This is the inboard half of a toy robot's left leg, which also serves as an excavator track. 100,000 a year. Sizes are from the hip axis and the leg's seam.

- Envelope: 34 mm deep with round ends, 103 mm down to the sole, 11.5 mm inboard except at the hip; a foot socket grips it.
- Pelvis: a face 14.5 mm inboard carries a journal 18.9 mm across and 11.3 long, then a 9.4 mm stub ending 1.2 mm from the seam, where a 12.5 mm screw head seats. Sprung leaves fore and aft have 45° teeth, 0.55 mm high, at radius 12.5; hold every 15°.
- As a track: the same journal, 28.7 mm down and 2.3 forward; a 7.4 mm peg, 77.2 down and 4.3 forward, with a tab 2 mm wide that ends 4.9 forward of the peg's centre. A like peg, 1.2 down and 4.3 forward, stands in the hip's bore. Pegs and leaves reach 2.8 mm past the pelvis's face, the pegs' tabs 1.2 mm.
- Outer half: pins at ±10.5 mm, 16 and 68 down.
- Rollers, 11 × 2.6 mm on 2.6 mm pins: 13.5 mm back, 0 and 57 down.
- Lock screw, 6 mm: from behind, 91 down.

Worst load: 67 N sideways, 151 mm below the hip. Fingers can reach the bores.

The sideways pull puts 67 × 151 = 10,100 N·mm into the hip, so the journal gets a 19 mm bore 11.5 mm deep, braced by six ribs. The bore ends in a 1.7 mm web, which the screw head traps with 0.1 mm of play. The web also meets the 1.58 mm that F963 asks round a hole open to fingers.

A collar 25 mm across stands 3 mm out of the face and meets the pelvis. Its 24 flutes give the 15° steps, with flanks at 45° like the teeth.

Lower down, a second 19 mm bore and a 7.5 mm peg socket hold the leg as a track. Two pockets beside that bore take the tips of the leaves, which have no work there.

The shell is injection moulded in ABS and parts on the seam. It has sockets for the outer half's pins and half of each roller's slot. The core fills the roller slots and the lock screw's notch, so there are no slides.

CAD program (CadQuery, mm):

```python
"""Left track inner."""

import math
import cadquery as cq

SIDES = (1, -1)
WALL = 1.5
THIN = 1.3
WEB = 1.7  # round a hole that a finger can enter, as ASTM F963 asks
DRAFT, BORE_DRAFT = 1.0, 0.8
PLAY, LEAD = 0.25, 0.3
PIN_D, PIN_L, SOCKET_D = 2.6, 3.0, 5.0
CLICK = 0.55
THREAD_D = 6.0
NUT_BORE = 6.2
STUB_D = 9.4
FOOT_X, FOOT_Y = 43.0, -5.5
LEG_Y = 22.0
LOCK_Z = 60.0
TORSO_Z = 166.0
HIP, TRACK_PEGS = (FOOT_Y + LEG_Y, -15.0), [(-32, -13), (44, -13)]
DRUM_X = 28.5
TRACK_PEG_D = 7.4
TRACK_PEG_X = (25.3, 31.3)
TAB_W = 2.0
TAB_H = 4.9
JOURNAL_D, JOURNAL_L, HIP_CLICKS, HIP_LEAF_W = 19.0, 11.5, (12.5, 24), 8.0
TRACK_R, TRACK_HALF, TRACK_SPAN, TREAD_PITCH, BAND_HALF, BAND_STEP = 17.0, 11.5, 86.0, 5.0, 3.4, 0.25
ROLLERS, ROLLER_D, ROLLER_W, ROLLER_PIN_D = [(13.5, 0), (13.5, -57)], 11.0, 2.6, 2.6


def polar(radius, angle, centre=(0, 0)):
    return centre[0] + radius * math.cos(math.radians(angle)), centre[1] + radius * math.sin(math.radians(angle))


def slot(a, b, width, start, end, draft=DRAFT):
    """A slot round the points a and b (y, z), drawn along x from start to end with draft."""
    span = math.dist(a, b)
    angle = math.degrees(math.atan2(b[1] - a[1], b[0] - a[0]))
    far = width - 2 * abs(end - start) * math.tan(math.radians(draft))
    return (
        cq.Workplane("YZ", origin=(start, (a[0] + b[0]) / 2, (a[1] + b[1]) / 2))
        .slot2D(span + width, width, angle)
        .workplane(offset=end - start)
        .slot2D(span + far, far, angle)
        .loft(ruled=True)
    )


def spun(centre, profile):
    """A profile of (level, radius) turned about the x direction through centre."""
    return cq.Workplane("XY", origin=(0, *centre)).polyline(profile).close().revolve(360, (0, 0, 0), (1, 0, 0))


def rod(centre, diameter, start, end, draft=0.0):
    """A round from start to end, with draft."""
    radius = diameter / 2
    tip = radius - abs(end - start) * math.tan(math.radians(draft))
    return spun(centre, [(start, 0), (start, radius), (end, tip), (end, 0)])


def bore(centre, diameter, start, end, draft=0.0, lead=LEAD):
    """The tool for a hole with a lead-in at its mouth at start."""
    radius, way = diameter / 2, math.copysign(1, end - start)
    tip = radius - abs(end - start) * math.tan(math.radians(draft))
    mouth = start - way * 0.05
    return spun(centre, [(mouth, 0), (mouth, radius + lead + 0.05), (start + way * lead, radius), (end, tip), (end, 0)])


def vee(radius, grow=0.0):
    """A notch in a round of that radius, its sides moved out by grow."""
    apex = radius - CLICK - grow * math.sqrt(2)
    back = CLICK + 0.2 + grow * (1 + math.sqrt(2))
    return [(apex, 0), (apex + back, back), (apex + back, -back)]


TRACK = (0, 0), (0, -TRACK_SPAN)
TRACK_PINS = [(s * 10.5, z) for s in SIDES for z in (-16, -68)]
MOUNT = (-(TRACK_R + HIP[1] + 0.3), -TRACK_SPAN / 3)
PEG_SOCKET = (MOUNT[0] + HIP[1] - TRACK_PEGS[0][1], MOUNT[1] + TRACK_PEGS[0][0] - HIP[0])
LOCK_HOLE = LOCK_Z + (NUT_BORE - THREAD_D) / 2 - TORSO_Z - HIP[1]  # the screw bears on its lower side and holds the track down

face, panel, root = -TRACK_HALF, -(TRACK_HALF - THIN), -(TRACK_HALF - 2 * THIN + 0.1)

shell = slot(*TRACK, 2 * (TRACK_R - BAND_STEP), 0, face).faces("<X").edges().fillet(3)

# tread grooves
count, tread = round(TRACK_SPAN / TREAD_PITCH), TRACK_R - BAND_STEP
places = [(s * tread, -TRACK_SPAN * k / count, 90 - 90 * s) for s in SIDES for k in range(count + 1)]
places += [(*polar(tread, angle, (0, -TRACK_SPAN * (angle > 180))), angle) for angle in range(18, 360, 18) if angle != 180]
groove_depth = (
    cq.Workplane("XY")
    .polyline([(-3, -0.45), (-8.6, -0.6), (-11.6, -3), (-12, 2), (-3, 2)])
    .close()
    .extrude(2, both=True)
    .edges(cq.selectors.NearestToPointSelector((-8.6, -0.6, 0)))
    .fillet(3)
)
groove = (
    cq.Workplane("XZ")
    .polyline([(-BAND_HALF, -0.55), (-BAND_HALF, 0.55), (-12, 0.75), (-12, -0.75)])
    .close()
    .extrude(5, both=True)
    .intersect(groove_depth)
    .solids()
    .val()
)
shell = shell.cut(
    cq.Compound.makeCompound([groove.moved(cq.Location((0, y, z), (1, 0, 0), angle)) for y, z, angle in places])
)

shell = shell.union(slot(*TRACK, 2 * TRACK_R, 0, -BAND_HALF, draft=0.5))
shell = shell.cut(slot(*TRACK, 2 * (TRACK_R - 4.4), face, panel, draft=15))

for k, centre in enumerate([(0, 0), MOUNT, (0, -TRACK_SPAN * 2 / 3), (0, -TRACK_SPAN)]):  # road wheels
    shell = shell.union(rod(centre, 19, -(TRACK_HALF - 2), face + 0.1, draft=5))
    if k > 1:
        shell = shell.cut(rod(centre, 15, face, -(TRACK_HALF - 1.2), draft=15))
        cap = cq.Workplane("YZ", origin=(panel, *centre)).circle(2.5).extrude(face + 0.3 - panel)
        shell = shell.union(cap.faces("<X").edges().fillet(0.6))

shell = shell.cut(
    slot(*TRACK, 2 * (TRACK_R - WALL - 0.3), 0, -(TRACK_HALF - 2 * THIN)).faces("<X").edges().fillet(0.8)
)
shell = shell.cut(
    cq.Workplane("YZ")
    .pushPoints([(15, z) for _, z in ROLLERS])
    .rect(10, ROLLER_D + 0.6)
    .extrude(-(ROLLER_W / 2 + 0.3))
)
for centre in ROLLERS:
    shell = shell.union(rod(centre, SOCKET_D + 0.4, -(ROLLER_W / 2 + 0.3), root, draft=-BORE_DRAFT))

# The bore for the hip, with a fluted collar for its clicks
collar = -(FOOT_X - DRUM_X)
web, (radius, count) = collar + JOURNAL_L, HIP_CLICKS
shell = shell.union(rod((0, 0), 2 * radius + 1.2, root - 1, face, draft=2))
notch = (
    cq.Workplane("YZ", origin=(face, 0, 0))
    .polyline(vee(radius))
    .close()
    .workplane(offset=collar - face)
    .polyline(vee(radius, (face - collar) * math.tan(math.radians(0.6))))
    .close()
    .loft(ruled=True)
)
fluted = rod((0, 0), 2 * radius, face, collar, draft=0.6)
for k in range(count):
    fluted = fluted.cut(notch.rotate((0, 0, 0), (1, 0, 0), 360 * k / count))
shell = shell.union(fluted)
shell = shell.union(rod((0, 0), JOURNAL_D + 2 * THIN, web + WEB, root, draft=-BORE_DRAFT))
for angle, reach in ((45, 15.6), (90, 15.6), (135, 15.6), (180, 15.6), (210, 18), (330, 18)):
    shell = shell.union(slot(polar(JOURNAL_D / 2, angle), polar(reach, angle), 1.1, web + 1, root, draft=-0.6))
shell = shell.cut(bore((0, 0), JOURNAL_D, collar, web, draft=0.6))
shell = shell.cut(rod((0, 0), STUB_D + PLAY, web, web + WEB))

# The bores for the excavator
shell = shell.union(rod(MOUNT, JOURNAL_D + 2 * THIN - 0.3, 0, root, draft=-BORE_DRAFT))
shell = shell.union(rod(MOUNT, JOURNAL_D + 2 * THIN, root - 0.2, face, draft=BORE_DRAFT))
shell = shell.cut(bore(MOUNT, JOURNAL_D, face, 0, draft=0.6))
deep = face + TRACK_PEG_X[1] - DRUM_X + 0.2
shell = shell.cut(  # the click leaves' tips enter these
    cq.Workplane("YZ", origin=(face, *MOUNT))
    .rarray(1, 2 * radius + WALL - CLICK - 0.1, 1, 2)
    .rect(HIP_LEAF_W + 0.4, WALL + CLICK + 0.5)
    .extrude(deep - face)
)
y, z = PEG_SOCKET
shell = shell.union(slot(PEG_SOCKET, (y - 1.4, z), TRACK_PEG_D + 2 * THIN, root - 0.2, face + 0.05))
shell = shell.union(slot(PEG_SOCKET, (y - 1.4, z), TRACK_PEG_D + 2 * THIN, root - 0.2, deep + THIN))
shell = shell.cut(bore(PEG_SOCKET, TRACK_PEG_D + 0.1, face, deep))
shell = shell.cut(
    cq.Workplane("YZ", origin=(face, y - (TAB_H + 0.2) / 2, z))
    .rect(TAB_H + 0.2, TAB_W + 0.2)
    .extrude(deep - 1 - face)
)

for centre in ROLLERS:
    shell = shell.cut(rod(centre, ROLLER_PIN_D + 0.35, 0, -7.5, draft=BORE_DRAFT))

# Hollow posts for the pins
for centre in TRACK_PINS:
    shell = shell.union(rod(centre, SOCKET_D, 0, root, draft=-BORE_DRAFT))
    # A hexagon, whose flats the round pin crushes without splitting the post
    shell = shell.cut(cq.Workplane("YZ", origin=(0, *centre)).polygon(6, 2 * PIN_D / math.sqrt(3)).extrude(-PIN_L))
    shell = shell.cut(bore(centre, PIN_D - 0.2, 0, -1, lead=LEAD + 0.15))
    shell = shell.cut(rod(centre, PIN_D - 0.3, -PIN_L, root + 0.4, draft=BORE_DRAFT))

shell = shell.cut(cq.Workplane("XZ", origin=(0, TRACK_R + 1, LOCK_HOLE)).circle(NUT_BORE / 2).extrude(TRACK_R + 1 - 11))

result = shell
```
